Two arms meet a load fork at its wrists, and a housing on top must enclose the screws, plugs and leads there. Datum: midway between the wrists, on the top face of the fork's base; the fork points to −y, and ahead of y = −130 it stands 25 higher. In mm:

- Wrists at (±102, 0), each with eight M5 on a circle of 65, driven from above through housing and fork.
- The fork's base ends at x = ±196 and y = 70.
- A post block, 60 wide, bears on the front at y = −130, from 26 up. It stops a carrier that tips back.
- A flat cable, 25 × 5, enters there, 33 up.
- Sensor leads arrive in grooves at x = ±131, 18 to 25 up.
- Inside: a sensor hub 32 × 110 × 22, centred at (0, −20).
- An end sensor hangs below at (200, 71), with its lead going up.
- A cable bridge stands on the lids at the back, its foot 2 thick, with two M3 at (±28, 117).

The carrier loads each wrist with 179 N m. Sheet lids close the top. 24 a year.

I mill the housing as an open tray from aluminium 6061 plate and paint it. One piece has no seams for dust, and its walls are thick enough to take threads.

The floor is 10 mm thick because the wrists' screws clamp through it. Under 179 N m the outermost of the eight sees 2 × 179,000 / (8 × 32.5) = 1.4 kN. Six M6 screws near the front wall hold the floor to the fork as well.

The walls are 12 mm thick, so the post block's two M5 screws get 10 mm of thread. At 48 mm high, the front wall has room for the cable port, 28 × 16 mm, with 7 mm of metal above it. Two 8 mm holes continue the sensor grooves.

The housing is 434 mm wide, 21 mm more than the fork's base on each side. The end sensor hangs behind the base, and its lead comes up beside it through an 8 mm hole. The right wall has a 16 mm opening, which a sheet cover on two M3 screws closes, and the back is curved.

The part in CadQuery (millimetres):

```python
"""Wrist housing."""

import math
import cadquery as cq

BOTH = (1, -1)
PITCH = {3: 0.5, 4: 0.7, 5: 0.8, 6: 1, 8: 1.25}
TAP_DRILL = {3: 2.5, 4: 3.3, 5: 4.2, 6: 5, 8: 6.8}
CLEARANCE = {3: 3.4, 4: 4.5, 5: 5.5, 6: 6.6, 8: 9}


def grid(xs, ys):
    return [(x, y) for x in xs for y in ys]


def either(*sizes):
    return [side * size for size in sizes for side in (-1, 1)]


MODULE = 2
SHOULDER_TEETH = 102
SHOULDER_X = MODULE * SHOULDER_TEETH / 2
WRIST_BEARING_CIRCLES = (65, 105)
WRIST_BEARING_HOLES = 8
FORK_H = 40
FORK_BASE = 15
WRIST_FRONT, WRIST_BACK, WRIST_W, WRIST_TOP, WRIST_WALL, WRIST_FLOOR, WRIST_LID_T = -130, 124, 434, 63, 12, 10, 2
WRIST_SIDE = [(146, WRIST_FRONT), (WRIST_W / 2, -52), (WRIST_W / 2, 80)]
WIRE_GROOVE_X = 131
WIRE_HOLE = 8
WRIST_WINDOW, WRIST_WINDOW_DEPTH, WRIST_WINDOW_AT, WRIST_SPARE_X = (86, 21, 3), 3, (78, 33), 129
WRIST_NOTCH, WRIST_SIDE_HOLE = (98, 20, 2, 5), (-35, 10)  # a notch under the lid in each slanted face: its outline, depth and height
HOUSING_FORK_SCREWS = grid(either(30, 75, 120), [-111])
WRIST_LID_SCREWS = [(s * x, y) for x, y in ((40, -123), (120, -123), (210, -35), (210, 38), (62, 114)) for s in BOTH]
PORT_Y = 58
PORT_SCREWS = [(PORT_Y + y, 10) for y in either(9)]
END_SENSOR_HOLE = (200, 53)
END_SENSOR_SCREWS = [(190, 77), (210, 77)]
HUB_SCREWS = [(0, -20 + y) for y in either(48)]
MAST_BLOCK_SCREWS = grid(either(20), [52 - FORK_BASE])
BRIDGE_T = 2
BRIDGE_FOOT_SCREWS = grid(either(28), [117])
CABLE_PORT = (28, 16, 3)
CABLE_PORT_Z = 48

HEIGHT = WRIST_TOP - FORK_BASE
FRONT = (0, WRIST_FRONT, 0)
RIGHT = (WRIST_W / 2, 0, 0)
TOP = (0, 0, HEIGHT)
BOTTOM = (0, 0, 0)


def bore(diameter, plane, origin, depth, spots):
    return cq.Workplane(plane, origin=origin).pushPoints(spots).circle(diameter / 2).extrude(depth)


def tap(d, length, grip, plane, origin, way, spots):
    """Blind tapped holes for a row of screws, with the tap drill's run-on."""
    thread = length + math.ceil(1.5 * PITCH[d]) - grip
    drilled = thread + math.ceil(2 * PITCH[d])
    return bore(d, plane, origin, way * thread, spots).union(
        bore(TAP_DRILL[d], plane, origin, way * drilled, spots)
    )


def front_window(width, height, radius, x, z, depth):
    """A rounded opening cut into the front wall."""
    return (
        cq.Workplane("XZ", origin=(x, WRIST_FRONT, z))
        .rect(width, height)
        .extrude(-depth)
        .edges("|Y")
        .fillet(radius)
    )


def wrist_plan(level):
    """The wrist housing seen from above; its back is an arc."""
    corners = [(-x, y) for x, y in reversed(WRIST_SIDE)] + WRIST_SIDE
    return (
        cq.Workplane("XY", origin=(0, 0, level))
        .moveTo(*corners[0])
        .polyline(corners[1:], includeCurrent=True)
        .threePointArc((0, WRIST_BACK), corners[0])
        .close()
    )


def make_wrist_housing():
    pocket = (
        wrist_plan(WRIST_FLOOR)
        .offset2D(-WRIST_WALL, "intersection")
        .extrude(HEIGHT)
        .edges("|Z")
        .fillet(10)
    )
    part = wrist_plan(0).extrude(HEIGHT).cut(pocket)

    # front wall
    for x in either(WRIST_WINDOW_AT[0]):
        part = part.cut(front_window(*WRIST_WINDOW, x, WRIST_WINDOW_AT[1], WRIST_WINDOW_DEPTH))
    wire_z = FORK_H - FORK_BASE - WIRE_HOLE / 2
    part = (
        part.cut(front_window(*CABLE_PORT, 0, CABLE_PORT_Z - FORK_BASE, WRIST_WALL))
        .cut(bore(WIRE_HOLE, "XZ", FRONT, -2 * WRIST_WALL, grid(either(WIRE_GROOVE_X), [wire_z])))
        .cut(bore(TAP_DRILL[4], "XZ", FRONT, -8, grid(either(WRIST_SPARE_X), [WRIST_WINDOW_AT[1] + 4])))
        .cut(bore(5, "XZ", FRONT, -WRIST_WALL, MAST_BLOCK_SCREWS))
    )

    # notches in the slanted faces
    length, width, depth, drop = WRIST_NOTCH
    (front_x, front_y), (side_x, side_y) = WRIST_SIDE[:2]
    slant = math.atan2(side_y - front_y, side_x - front_x)
    out = width / 2 - depth
    notch = (
        cq.Workplane("XY", origin=(0, 0, HEIGHT - drop))
        .center((front_x + side_x) / 2 + out * math.sin(slant), (front_y + side_y) / 2 - out * math.cos(slant))
        .slot2D(length, width, math.degrees(slant))
        .extrude(drop)
    )
    part = part.cut(notch).cut(notch.mirror("YZ"))

    # right side
    part = (
        part.cut(bore(TAP_DRILL[4], "YZ", RIGHT, -8, [WRIST_SIDE_HOLE]))
        .cut(bore(16, "YZ", RIGHT, -2 * WRIST_WALL, [(PORT_Y, 28)]))
        .cut(tap(3, 6, 1.5, "YZ", RIGHT, -1, PORT_SCREWS))
    )

    # floor
    for s in BOTH:
        part = part.cut(
            cq.Workplane("XY", origin=(s * SHOULDER_X, 0, 0))
            .polarArray(WRIST_BEARING_CIRCLES[0] / 2, 0, 360, WRIST_BEARING_HOLES)
            .circle(CLEARANCE[5] / 2)
            .extrude(WRIST_FLOOR)
        )
    part = (
        part.cut(bore(WIRE_HOLE, "XY", BOTTOM, WRIST_FLOOR, [END_SENSOR_HOLE]))
        .cut(bore(CLEARANCE[6], "XY", BOTTOM, WRIST_FLOOR, HOUSING_FORK_SCREWS))
        .cut(bore(4, "XY", BOTTOM, WRIST_FLOOR, HUB_SCREWS))
        .cut(tap(3, 16, 10, "XY", BOTTOM, 1, END_SENSOR_SCREWS))
    )

    # rim
    return part.cut(tap(3, 8, WRIST_LID_T, "XY", TOP, -1, WRIST_LID_SCREWS)).cut(
        tap(3, 10, BRIDGE_T + WRIST_LID_T, "XY", TOP, -1, BRIDGE_FOOT_SCREWS)
    )


result = make_wrist_housing()
```
